A bin's door is a steel plate 4.76 mm thick, 436 wide and 622 high, with a window opening 125 mm wide in the middle and a pane 205 mm wide over it. It closes on a soft seal, 6 mm thick and squeezed to 4, which pushes back with about 0.5 N per mm. One latch pulls at mid-height on one side, and at the corners the plate alone would bend away from the seal.

Design the upright member that stiffens each side edge on the plate's front. Cross members run along the top and bottom edges, and the corners should close against dust. On the other side, two 19 mm round hinge cups touch the member's outer face, their axes 4.5 mm in front of the plate. We make two per door, 120 a year.

The plate beside the window is about 155 mm wide. Held at mid-height, with 311 mm free above and below, it would bend by more than 2 mm at the corners, and 2 mm is all the squeeze the seal has.

A square tube of 19.05 mm with a 1.6 mm wall has four times that strip's stiffness. Welded along the plate, it bends with it as one section, and the corner then moves less than 0.5 mm. The tube's flat side gives the hinge cups a straight line to be welded on, and it stays well clear of the pane.

It is as long as the door, 622 mm on its outer side, and cut at 45 degrees at both ends. Mitred to the cross members, it closes the corners and leaves no open tube ends. Mild steel, two saw cuts, painted after welding.

The model, in CadQuery:

```python
"""Rim stile."""

import cadquery as cq

DOOR = (436, 622)
RIM, RIM_WALL, RIM_R = 19.05, 1.6, 2


def tube(size, wall, r, length):
    """Square tube along z, about its middle."""
    bore = size - 2 * wall
    outer = cq.Workplane("XY").box(size, size, length).edges("|Z").fillet(r)
    inner = cq.Workplane("XY").box(bore, bore, length).edges("|Z").fillet(r - wall)
    return outer.cut(inner)


length = DOOR[1]

# Side view of the stile, mitred at 45 degrees at both ends, long side at +x
mitred = (
    cq.Workplane("XZ")
    .polyline([
        (-RIM, -(length - 3 * RIM) / 2),
        (RIM, -(length + RIM) / 2),
        (RIM, (length + RIM) / 2),
        (-RIM, (length - 3 * RIM) / 2),
    ])
    .close()
    .extrude(RIM, both=True)
)

result = tube(RIM, RIM_WALL, RIM_R, length + 2 * RIM).intersect(mitred)
```
